This bench holds a fluorescence detector's optics in line and their light apart. Datum in mm: the sample point; x right, y back, z up.

- Motors below spin gratings at (80,0) and (0,130): pilot 22, M3 on a 31 square.
- Mirror at (52.5,47.6), on 5 and 3 mm pins.
- 16 mm condenser barrels: along x, slit at (77.5,47.6); along y, slit at (0,50). M4 screws from above lock them 29.5 from the slit.
- Photomultiplier at (-84.4,81.3), screws 44 apart, in a 35 mm shield, which a 3 mm pin at (-68.8,90.3) keeps from turning.
- Lamp face x 116: M3 at y -2 and 61, z ±28. On the same face, M3 for the protective earth wire at y -22, z 22.
- Diode, 13.9 mm, on the beam at x -32.
- Hand-removed cell: plate 55 x 80 on face y -30; behind it a block 20 x 27, with 18 mm glands to z ±19. In (x,z): M3 at ±(14,24), dowels (22,10) and (-22,-14), capillaries to (-14,27) and (14,-27), magnet (-23,-23) for a 2.7 mm reed sensor.
- Lid z 39; gutter z -40, M3 at (±12,19).
- Foam below and above holds the bench in its case, without screws.
- Spilt solvent must drain.
- 1,500 a year.

Lamp, slits, gratings and cell must keep their places relative to each other, so one part carries them all. From solid it would start as 233 x 193 x 79 mm, or 9.5 kg of aluminium, and most of that would become chips. A gravity die casting in A356 suits 1,500 a year: walls and floor of about 5 mm, 2° of draft. Top, underside, front and lamp side are milled, and matt black paint swallows stray light. The threads, the fitted bores and an 8 mm spot round the earth screw, for its ring, are masked before painting: paint there could insulate the earth, and would fill the 0.04 mm of play round barrels and motor pilots.

Walls divide it into excitation, sample and emission rooms. One 14 mm bore lets the beam into the sample room and runs on through the outer wall, where it seats the diode. A single cut therefore lines up both.

The cell's opening is a leaning hexagon. It reaches out at upper left and lower right to pass the two capillaries, and is cut off at the other two corners to keep metal for the thumb screws. The reed sensor lies in a cross hole 3 mm behind the face, close to the magnet.

The sample room's floor falls 3° forward, with a 6 mm drain near its low end.

CAD program (FreeCAD, mm):

```python
"""Optical body. The origin is on the table top that carries the cabinet, under the middle of the cabinet's front; the sample point lies at (-28, 107, 78)."""

import FreeCAD as App
import Part
from FreeCAD import Vector
from math import asin, cos, degrees, radians, sin, tan

WIDTH = 345
DEPTH = 435
HALF = WIDTH / 2
FALL = 3
M3_CLEAR = 3.4
CELL_X, FACE_Y, BEAM_Z, CELL_REACH = -28, 77, 78, 30
LINES = 1200
ARM = 80
DEVIATION = 60
CONJUGATE = 25
EXCITATION_NM, EMISSION_NM = 350, 397  # the Raman band of water
BODY_Z = (38, 117)
BODY_FLOOR = 43
LAMP_X = 88
CAST_DRAFT = 2
STOCK = 1
BODY_PLAN = ((-60, 73), (92, 73), (92, 184), (4, 184), (4, 268), (-63, 270), (-145, 213), (-143, 160), (-60, 160))
EXCITATION_ROOM = ((4, 82), (82, 82), (82, 179), (4, 179))
SAMPLE_ROOM = ((-55, 82), (-1, 82), (-1, 124), (-55, 124))
EMISSION_ROOM = ((-55, 129), (-1, 129), (-1, 263), (-60, 263), (-138, 209), (-138, 165), (-55, 165))
BODY_SCREWS = (*EXCITATION_ROOM, SAMPLE_ROOM[0], EMISSION_ROOM[0], EMISSION_ROOM[2], (-61, 266), (-141, 210.5), EMISSION_ROOM[5])
DRAIN, DRAIN_D, GUTTER_SCREWS = (CELL_X, 89), 6, ((CELL_X - 12, 126), (CELL_X + 12, 126))
CELL_OPENING = ((-21, 33), (-21, 6), (-3, -33), (21, -33), (21, -6), (3, 33))
OPENING_R, OPENING_DEPTH, LOCK_DEPTH, SPOT_D, SPOT = 5.5, 14, 22, 7, 0.5
BARREL_D = 16
LOCK_AT = 29.5
MOTOR_PITCH = 31
PILOT_D = 22
SHAFT_D = 5
MOUNT_PIN = 6.5
SHIELD_D = 35
SHIELD_SEAT = 1.5
TUBE_HOLE = 30
TUBE_PITCH = 44
BAFFLE_D = 14
LAMP_SCREWS, EARTH_SCREW = ((105, 50), (105, 106), (168, 50), (168, 106)), (85, 100)  # y, z
REED_D, REED_L, REED_X, REED_Y = 2.7, 10, -58, 80
THUMB = (14, 24)
DOWELS, DOWEL_SEAT, DOWEL_HOLE, DOWEL_LEAD = ((22, 10), (-22, -14)), 2.98, 3.1, 6  # unevenly placed: the cell seats one way up only
MAGNET = (-23, -23)


def polar(start, length, angle):
    return start[0] + length * cos(radians(angle)), start[1] + length * sin(radians(angle))


def corners(middle, w, h):
    return [(middle[0] + i * w / 2, middle[1] + j * h / 2) for i in (-1, 1) for j in (-1, 1)]


def opposite(point):
    return [point, (-point[0], -point[1])]


def grating_turn(nm):
    """Degrees from zero order at which a grating passes this wavelength."""
    return degrees(asin(nm * 1e-6 * LINES / 2 / cos(radians(DEVIATION / 2))))


SAMPLE = (CELL_X, FACE_Y + CELL_REACH)
GRATINGS = (polar(SAMPLE, ARM, 0), polar(SAMPLE, 2 * CONJUGATE + ARM, 90))
MIRROR = polar(GRATINGS[0], ARM - CONJUGATE, 180 - DEVIATION)
SLITS = (polar(MIRROR, CONJUGATE, 0), polar(SAMPLE, 2 * CONJUGATE, 90))
MULTIPLIER = polar(GRATINGS[1], ARM + SHIELD_D / 2, 270 - DEVIATION)
FACING = (180 - DEVIATION / 2 + grating_turn(EXCITATION_NM), 270 - DEVIATION / 2 + grating_turn(EMISSION_NM), -DEVIATION / 2)
LOCKS = (polar(SLITS[0], LOCK_AT, 0), polar(SLITS[1], LOCK_AT, 270))
MIRROR_KEY, SHIELD_PIN = polar(MIRROR, MOUNT_PIN, FACING[2] + 90), polar(MULTIPLIER, SHIELD_D / 2 + 0.5, 90 - DEVIATION)
REED = (REED_Y, BEAM_Z + MAGNET[1])
MOTOR_SCREWS = [p for g in GRATINGS for p in corners(g, MOTOR_PITCH, MOTOR_PITCH)]
TUBE_SCREWS = [polar(MULTIPLIER, TUBE_PITCH / 2, a) for a in (135, 315)]
UP, DOWN = Vector(0, 0, 1), Vector(0, 0, -1)
LEFT, RIGHT, BACK = Vector(-1, 0, 0), Vector(1, 0, 0), Vector(0, 1, 0)


def level(z, *points):
    """Points given as x and y, at this height."""
    return [Vector(x, y, z) for x, y in points]


def front(y, *points):
    """Points given as x and z, at this depth."""
    return [Vector(x, y, z) for x, z in points]


def side(x, *points):
    """Points given as y and z, at this x."""
    return [Vector(x, y, z) for y, z in points]


def outline(points, r, z=0, inset=0):
    """A wire round anticlockwise points, its corners rounded, then drawn in by the inset."""
    points = level(z, *points)
    arcs = []
    for i, point in enumerate(points):
        before = point - points[i - 1]
        after = points[(i + 1) % len(points)] - point
        n1 = Vector(-before.y, before.x, 0).normalize()
        n2 = Vector(-after.y, after.x, 0).normalize()
        radius = r if before.cross(after).z > 0 else -r  # negative in a hollow corner
        centre = point + (n1 + n2) * (radius / (1 + n1.dot(n2)))
        middle = (n1 + n2).normalize()
        arcs.append([centre - n * (radius - inset) for n in (n1, middle, n2)])
    edges = []
    for i, arc in enumerate(arcs):
        edges.append(Part.LineSegment(arcs[i - 1][2], arc[0]).toShape())
        edges.append(Part.Arc(*arc).toShape())
    return Part.Wire(edges)


def drafted(plan, r, bottom):
    """A plan taken down from the top of the casting, narrowing by the draft."""
    top = BODY_Z[1] + STOCK
    inset = (top - bottom) * tan(radians(CAST_DRAFT))
    return Part.makeLoft([outline(plan, r, top), outline(plan, r, bottom, inset)], True, True)


def drill(d, depth, direction, points):
    return [Part.makeCylinder(d / 2, depth, p, direction) for p in points]


def optical_room(plan, fall=0):
    """One room of the optical body; its floor may fall toward the front."""
    below = Part.makeBox(2 * WIDTH, 2 * DEPTH, 20, Vector(-WIDTH, -DEPTH, -20))
    below.Placement = App.Placement(Vector(*DRAIN, BODY_FLOOR), App.Rotation(Vector(1, 0, 0), fall))
    room = drafted(plan, 10, BODY_Z[0]).cut(below)
    bottom = min(room.Faces, key=lambda f: f.CenterOfMass.z)
    return room.makeFillet(2, bottom.Edges)


def optical_rooms():
    return [optical_room(EXCITATION_ROOM), optical_room(SAMPLE_ROOM, FALL), optical_room(EMISSION_ROOM)]


def optical_casting():
    height = BODY_Z[1] + STOCK - BODY_FLOOR
    casting = drafted(BODY_PLAN, 5, BODY_Z[0] - STOCK).cut(optical_rooms())
    for p in level(BODY_FLOOR, *LOCKS):
        casting = casting.fuse(Part.makeCone(5.5 + height * tan(radians(CAST_DRAFT)), 5.5, height, p))
    return casting.removeSplitter()


def on_face(points):
    """Points of the flow cell, as x and z on the optical body's face."""
    return [(CELL_X + x, BEAM_Z + z) for x, z in points]


bottom, top = BODY_Z
body = optical_casting()
body = body.common(Part.makeBox(LAMP_X + HALF, DEPTH - FACE_Y, top - bottom, Vector(-HALF, FACE_Y, bottom)))

opening = Part.Face(outline(on_face(CELL_OPENING), OPENING_R))
opening.Placement = App.Placement(Vector(0, FACE_Y, 0), App.Rotation(Vector(1, 0, 0), 90))

# Masked before painting: threads, fitted bores and a spot of 8 round the earth screw
for tools in (
    drill(3, 8, DOWN, level(top, *BODY_SCREWS)),
    drill(2.5, 10, DOWN, level(top, *BODY_SCREWS)),
    drill(6, LOCK_DEPTH, DOWN, level(top, *LOCKS)),
    drill(4, top - BEAM_Z, DOWN, level(top, *LOCKS)),
    drill(PILOT_D, 6, DOWN, level(BODY_FLOOR, *GRATINGS)),
    drill(M3_CLEAR, 6, DOWN, level(BODY_FLOOR, *MOTOR_SCREWS)),
    drill(SHAFT_D - 0.02, 6, DOWN, level(BODY_FLOOR, MIRROR)),
    drill(DOWEL_SEAT, 6, DOWN, level(BODY_FLOOR, MIRROR_KEY, SHIELD_PIN)),
    drill(DRAIN_D, 9, UP, level(bottom, DRAIN)),
    drill(2.5, 9, UP, level(bottom, *GUTTER_SCREWS)),
    drill(3, 7, UP, level(bottom, *GUTTER_SCREWS)),
    drill(SPOT_D, SPOT, DOWN, level(BODY_FLOOR, *MOTOR_SCREWS)),
    drill(TUBE_HOLE, 6, DOWN, level(BODY_FLOOR, MULTIPLIER)),
    drill(3, 6, DOWN, level(BODY_FLOOR, *TUBE_SCREWS)),
    drill(SHIELD_D + 0.25, SHIELD_SEAT, DOWN, level(BODY_FLOOR, MULTIPLIER)),
    [opening.extrude(BACK * OPENING_DEPTH)],
    drill(3, OPENING_DEPTH, BACK, front(FACE_Y, *on_face(opposite(THUMB)))),
    drill(DOWEL_HOLE, OPENING_DEPTH, BACK, front(FACE_Y, *on_face(DOWELS))),
    drill(BARREL_D, 2 * CONJUGATE, BACK, front(SAMPLE[1], (CELL_X, BEAM_Z))),
    drill(BARREL_D, 20, LEFT, side(LAMP_X, (MIRROR[1], BEAM_Z))),
    drill(3, 15, LEFT, side(LAMP_X, *LAMP_SCREWS, EARTH_SCREW)),
    drill(BAFFLE_D, ARM, RIGHT, side(BODY_PLAN[0][0], (SAMPLE[1], BEAM_Z))),
    drill(REED_D + 0.1, 2 * REED_L, LEFT, side(REED_X + REED_L + 0.5, REED)),
    [Part.makeCone(DOWEL_LEAD / 2, 0, DOWEL_LEAD / 2, p, BACK) for p in front(FACE_Y, *on_face(DOWELS))],
):
    body = body.cut(tools)

result = body.removeSplitter()
Part.show(result)
```
